Light-on or dark-on is chosen on an optical sensor with a 0.4 x 2.5 mm screwdriver. This part links it to a rotary switch inside. Heights are from a ledge in the roof.
- Above the ledge: a 3.8 mm bore up to 1.6 mm, holding a 2.5 x 0.8 mm O-ring; then a cover with a 2.8 mm hole, up to 3.4 mm.
- Below it: a 2.2 mm hole through 0.8 mm of roof, with two opposite sectors cut out to 3.8 mm diameter. Their flat sides lie 0.6 mm outside radii at ±50° from the left-right line, and must stop the part against 0.06 N m.
- Switch rotor: top at -1.1 mm, slot 1.1 x 2.1 mm and 1.4 mm deep. It swings 50° either side of the front-to-rear line.
- A lamp dome alongside, 5.2 mm high, must stay visible.
- IP67, -25 to 55 °C; 100,000 a year.

The screwdriver's torque must end in the roof, not in the small switch. Two lugs, 1.2 mm wide and 0.8 mm high, hang from the hub and meet the sector sides after 100°. At 0.06 N m each takes 60 / (2 x 1.34) = 22 N, or about 34 MPa on its 0.66 mm² of contact.

Below them a blade of 0.8 x 1.8 mm reaches 1.1 mm into the rotor, at right angles to the lugs. Its chamfered tip helps it find the slot.

The 2.6 mm shaft leaves 0.6 mm in the bore and squeezes the O-ring's cord by 25%. A 3.7 mm hub centres it within 0.05 mm. It is 0.5 mm high, which leaves the ring 1.1 mm under the cover.

Injection moulding in acetal forms slot, lugs and blade in one piece. The mould parts at the hub's underside, clear of the seal, and a flat keeps the gate's scar off the bore.

CAD program (CadQuery, mm):

```python
"""Selector."""

from math import radians, tan
import cadquery as cq

WIDTH = 10.4
HEIGHT = 31
THIN = 0.8
PLAY = 0.1
FIT = 0.05
ROOM_TOP = 27.3
TOP_T = 1.3
DECK = HEIGHT - TOP_T
HEAD_D, HEAD_H, SLOT_W, SLOT_DEEP, DIMPLE_D, DIMPLE_DEEP, DIMPLE_PITCH = 2.6, 2.6, 0.6, 0.9, 0.5, 0.05, 1.5
SLOT_FLARE_AT, SLOT_FLARE = 0.7, 30
GLAND_BORE = 3.8
GLAND_W = 1.1
HUB_D, HUB_H, HUB_FLAT, STEM_D, LUG_W = GLAND_BORE - 2 * FIT, 0.5, 1.7, 2, 1.2
SEAT_DEEP = GLAND_W + HUB_H
BLADE_W = 1.8
BLADE_L = 1.4
BLADE_TIP = 0.25


def slotted_shaft(hub_top, hub_foot):
    """Head, plain seal land, and the hub that centres them in the gland; z = 0 is the top of the 3.8 mm bore, 1.6 mm above the ledge."""
    spread = SLOT_W / 2 + (HEAD_D / 2 - SLOT_FLARE_AT) * tan(radians(SLOT_FLARE))
    hub = cq.Workplane("XY", origin=(0, 0, hub_foot)).circle(HUB_D / 2).extrude(hub_top - hub_foot)
    head = (
        cq.Workplane("XY", origin=(0, 0, hub_top))
        .circle(HEAD_D / 2)
        .extrude(HEAD_H - hub_top)
        .edges(">Z")
        .fillet(2 * PLAY)
    )

    top = cq.Workplane("XY", origin=(0, 0, HEAD_H))
    slot = top.rect(SLOT_W, HUB_D).extrude(-SLOT_DEEP)
    flare = (
        top.polyline([
            (-SLOT_W / 2, SLOT_FLARE_AT),
            (SLOT_W / 2, SLOT_FLARE_AT),
            (spread, HEAD_D / 2),
            (-spread, HEAD_D / 2),
        ])
        .close()
        .extrude(-SLOT_DEEP)
    )
    dimples = top.rarray(DIMPLE_PITCH, 1, 2, 1).circle(DIMPLE_D / 2).extrude(-DIMPLE_DEEP)
    shaft = hub.union(head).cut(slot).cut(flare).cut(flare.rotate((0, 0, 0), (0, 0, 1), 180)).cut(dimples)

    # a flat that keeps the gate's scar off the bore
    flat = cq.Workplane("XZ", origin=(0, -HUB_FLAT, 0)).rect(2 * HUB_D, 4 * SEAT_DEEP).extrude(HUB_D)
    return shaft.cut(flat)


# stem and stop lugs
stem_l = DECK - ROOM_TOP - SEAT_DEEP
seat = cq.Workplane("XY", origin=(0, 0, -SEAT_DEEP))
lugs = seat.circle(HUB_D / 2).extrude(-stem_l).intersect(seat.rect(WIDTH, LUG_W).extrude(-stem_l))
stem = seat.circle(STEM_D / 2).extrude(-stem_l)

# pointed blade in the switch's rotor
blade = (
    cq.Workplane("XY", origin=(0, 0, ROOM_TOP - DECK - BLADE_L))
    .box(THIN, BLADE_W, BLADE_L, centered=(True, True, False))
    .faces("<Z")
    .edges()
    .chamfer(BLADE_TIP)
)

result = slotted_shaft(-GLAND_W, -SEAT_DEEP).union(lugs.union(stem)).union(blade)
```
